Job: close the rear end of a magnetic spring against dust, and give its rod room to run back. The spring's tube is plain there, 37 mm across, with no thread. The 12 mm rod comes out of the tube's end by 18 mm in the home position and by 26 mm in a crash, and it must touch nothing.

Sealing is by an O-ring of 37 x 1.5 on the tube. The cap must come off by hand tools for service and must not work loose under the machine's jolts. As the rod moves out by 195 mm it leaves a space of some 20 cm³ behind, and the air that thins there pulls on the rod, so keep that pull small. Neighbours leave 50 mm across and plenty of length.

With no thread on the tube, the cap is pushed on. A bore of 37.1 takes 20 mm of the tube, and an M3 set screw holds it, 6 mm from the mouth. The O-ring's groove lies further in, from 12 to 14 mm, so the screw's hole stays outside the sealed room. The groove is 39.4 across, which squeezes the 1.5 mm cord by about 0.3.

Behind the tube's end is a room 30 mm across and 47 long. The rod needs 26 mm of it; the rest is spare air. The room holds about 31 cm³ with the rod home and 53 with it out, so the pressure falls by some 0.4 bar. On the rod's 113 mm² that is 5 N.

The cap is 44 across and 70 long, with a closed end 3 mm thick. It is turned from 6061-T6 bar, with outside, seat and groove in one chucking, and the screw's hole is drilled in a jig.

The part in FreeCAD (millimetres):

```python
"""Spring rear cap. Closes the room that the rod runs back into; its mouth is at x = 0."""

import FreeCAD as App
import Part
from FreeCAD import Vector

EDGE = 0.5
REAR_CAP_D, REAR_CAP_L, REAR_CAP_EDGE = 44, 70, 1
REAR_CAP_BORE = 37.1
REAR_CAP_DEPTH = 20
ROOM_D = 30
ROOM_DEPTH = 67
CAP_SET_AT = 6
GROOVE_D = 39.4
GROOVE_W = 2
GROOVE_AT = 12


def half_section(*corners):
    """The outline through (x, diameter) corners, to be revolved about X."""
    points = [Vector(x, d / 2, 0) for x, d in corners]
    return Part.Face(Part.makePolygon(points + points[:1]))


d, length, seat = REAR_CAP_D, REAR_CAP_L, REAR_CAP_BORE
section = half_section((0, seat + 2 * EDGE), (0, d - 2 * EDGE), (-EDGE, d), (REAR_CAP_EDGE - length, d), (-length, d - 2 * REAR_CAP_EDGE), (-length, 0),
                       (-ROOM_DEPTH, 0), (-ROOM_DEPTH, ROOM_D), (-REAR_CAP_DEPTH, ROOM_D), (-REAR_CAP_DEPTH, seat),
                       (-GROOVE_AT - GROOVE_W, seat), (-GROOVE_AT - GROOVE_W, GROOVE_D), (-GROOVE_AT, GROOVE_D), (-GROOVE_AT, seat),
                       (-3 * EDGE, seat))
cap = section.revolve(Vector(0, 0, 0), Vector(1, 0, 0), 360)

# M3 for the set screw, outside the sealed room
cap = cap.cut(Part.makeCylinder(3 / 2, d / 4 + 1, Vector(-CAP_SET_AT, 0, -d / 2 - 1)))

result = cap
Part.show(result)
```
